In a resin dispensing valve this part opens and shuts one component's path. Distances count outward from the mixing tube's axis, with the valve shut. A 2.8 mm outlet ends at 9 mm in a 7 mm chamber. A front seal of 5 mm bore lies from 17 to 19.5, its lip gripping from 18.3 on. Resin enters at 26. Two rear seals of 5 mm bore fill 30 to 35. An air cylinder's rod, with an M3 thread 7 mm deep, ends at 43.5; it moves 5 mm inward to open, pushing with 67 N, and shuts with 50 N.

Resin at 10 bar must not open the part, and shutting should draw back the last drop. It meets amine hardener and ketone solvent. Make 300 a year.

Pressure must not open the needle, so I make it a spool: head and stem are both 5 mm, and resin between the seals pushes equally both ways. Once it is open, resin pushes back on it with at most 20 N, less than the cylinder's 67 N.

Between them is a waist of 2.6 mm with tapered ends that slide into the lips without cutting them. Shut, it lies from 20.5 to 29.6 mm, between the seals. Pushed in 5 mm, it spans the front seal and resin flows past. The tip then stands at 10 mm, just clear of the outlet.

On the way back the head fills the lip after 2.75 mm. The last 2.25 mm sucks back 19.6 x 2.25 = 44 mm³.

It is turned from 303 bar, stem and thread first, then polished for the seals. At the waist 67 N gives 13 MPa. Two flats, 4 mm apart, take a spanner to tighten the M3 end into the rod.

CAD program (FreeCAD, mm):

```python
"""Needle. A spool; z counts from the mixer's axis. Pushed in, its waist opens the front seal. Drawn back, its head shuts that seal and sucks the
last drop back. Head and stem are of one diameter, so the resin's pressure can't open it"""

import FreeCAD as App
import Part
from FreeCAD import Vector

VALVE_WIDTH = 68
STEM_D = 5
NEEDLE_TIP, NEEDLE_WAIST, WAIST_D, NEEDLE_FLATS = 15, (20.5, 22.6, 27.5, 29.6), 2.6, (4, 3)
SEAL_LENGTH = 13
ROD_PROUD = 3.5
CYLINDER_X = VALVE_WIDTH / 2 + SEAL_LENGTH


def block(x, y, z):
    """A box between two values on each axis; a single number is a width about zero."""
    spans = [sorted(span) if isinstance(span, tuple) else (-span / 2, span / 2) for span in (x, y, z)]
    return Part.makeBox(*(b - a for a, b in spans), Vector(*(a for a, b in spans)))


def turned(*points):
    """A body of revolution about z through these (diameter, z) corners."""
    corners = [Vector(d / 2, 0, z) for d, z in points]
    section = Part.Face(Part.makePolygon(corners + corners[:1]))
    return section.revolve(Vector(0, 0, 0), Vector(0, 0, 1), 360)


thread = 3

shoulder, (flats, flats_length) = CYLINDER_X - ROD_PROUD, NEEDLE_FLATS
part = turned((0, NEEDLE_TIP), (STEM_D - 1, NEEDLE_TIP), (STEM_D, NEEDLE_TIP + 1), *zip((STEM_D, WAIST_D, WAIST_D, STEM_D), NEEDLE_WAIST), (STEM_D, shoulder),
              (2.3, shoulder), (2.3, shoulder + 1.1), (thread, shoulder + 1.1), (thread, shoulder + 4.6), (2.2, shoulder + 5), (0, shoulder + 5))
for k in (-1, 1):
    part = part.cut(block((k * flats / 2, k * STEM_D), STEM_D, (shoulder - flats_length, shoulder)))

result = part
Part.show(result)
```
